The robot-shaped kiosk needs a glossy black face that closes the front of its head round the display and the cameras.

Datum: the middle of the head's flat front, u to the right as seen from the front, v up.

- Sits on the flat, which is about 345 x 305 mm and oval. No fixings may show.
- Display frame: 256 x 194 mm, corners 24 mm, centred at (0, -4). It must come out forward past this part.
- Thermal lens mount: 30 mm round, at (19, 114), held by this part.
- Glass pane: 14 mm round, at (-19, 114), also held by it.
- Microphone behind (159, 0), which needs an open path.
- Touched by the public, and wiped with disinfectant.
- 100 a year.

Gloss without paint suggests black acrylic, vacuum formed from sheet over a simple tool. The openings are routed afterwards, so they don't depend on how the sheet stretched.

The visor is an oval of 338 x 298 mm, 24 mm high, with a 2.7 mm wall. The shallow crown stiffens the sheet. A 7 mm radius turns the crown down to the rim, which is trimmed flat and bonded to the head.

The display opening is 257 x 195 mm, which leaves 0.5 mm all round for the frame to come out. The lens holes are 30.3 and 14.2 mm, for bonded parts; the microphone gets 6 mm.

The weak places are narrow: about 5 mm between display and thermal lens, and about 7 mm at the display's lower corners. Alcohol can craze stressed acrylic, so the cleaner must be tested on a formed piece.

CAD program (FreeCAD, mm):

```python
"""Visor."""

import FreeCAD as App
import Part
from FreeCAD import Vector
import math


def tan(degrees):
    return math.tan(math.radians(degrees))


DRAFT = 3
VISOR_A, VISOR_B, VISOR_H, VISOR_WALL, VISOR_EDGE = 169, 149, 24, 2.7, 7
SCREEN_V = -4
SURROUND = (256, 194)
SURROUND_R = 24
LENS_U, LENS_V, THERMAL_HOLE, VISIBLE_HOLE = 19, 114, 30, 14
MIC_U = 159
MIC_HOLE = 6


def on_arc(x, z, radius, degrees):
    angle = math.radians(degrees)
    return Vector(x + radius * math.cos(angle), 0, z + radius * math.sin(angle))


def visor(under=0.0, skirt=4):
    """A shallow crown with a rounded edge, drawn round and pressed to an oval."""
    edge_x = VISOR_A - VISOR_EDGE
    crown_r = (edge_x ** 2 + VISOR_H ** 2 - VISOR_EDGE ** 2) / (2 * (VISOR_H - VISOR_EDGE))
    meet = math.degrees(math.asin(edge_x / (crown_r - VISOR_EDGE)))

    start = on_arc(edge_x, 0, VISOR_EDGE - under, DRAFT)
    edge_mid = on_arc(edge_x, 0, VISOR_EDGE - under, (DRAFT + 90 - meet) / 2)
    joint = on_arc(edge_x, 0, VISOR_EDGE - under, 90 - meet)
    crown_mid = on_arc(0, VISOR_H - crown_r, crown_r - under, 90 - meet / 2)
    top = Vector(0, 0, VISOR_H - under)

    edge = Part.Arc(start, edge_mid, joint).toShape()
    crown = Part.Arc(joint, crown_mid, top).toShape()
    sides = Part.makePolygon([
        top,
        Vector(0, 0, -skirt),
        Vector(VISOR_A - under + skirt * tan(DRAFT), 0, -skirt),
        start,
    ])
    profile = Part.Face(Part.Wire([edge, crown] + sides.Edges))
    body = profile.revolve(Vector(0, 0, 0), Vector(0, 0, 1), 360)

    oval = App.Matrix()
    oval.A22 = (VISOR_B - under) / (VISOR_A - under)
    return body.transformGeometry(oval)


def visor_openings():
    width, height = SURROUND[0] + 1, SURROUND[1] + 1
    screen = Part.makeBox(width, height, VISOR_H, Vector(-width / 2, SCREEN_V - height / 2, 1))
    corners = [e for e in screen.Edges if e.BoundBox.ZLength > VISOR_H / 2]
    openings = [screen.makeFillet(SURROUND_R + 0.5, corners)]
    for u, v, d in ((LENS_U, LENS_V, THERMAL_HOLE + 0.3), (-LENS_U, LENS_V, VISIBLE_HOLE + 0.2), (MIC_U, 0, MIC_HOLE)):
        openings.append(Part.makeCylinder(d / 2, VISOR_H, Vector(u, v, 1)))
    return openings


# The sheet between two bodies, trimmed at z = 0
above = Part.makeBox(4 * VISOR_A, 4 * VISOR_B, 2 * VISOR_H, Vector(-2 * VISOR_A, -2 * VISOR_B, 0))
sheet = visor().common(above).cut(visor(VISOR_WALL))

result = sheet.cut(visor_openings())
Part.show(result)
```
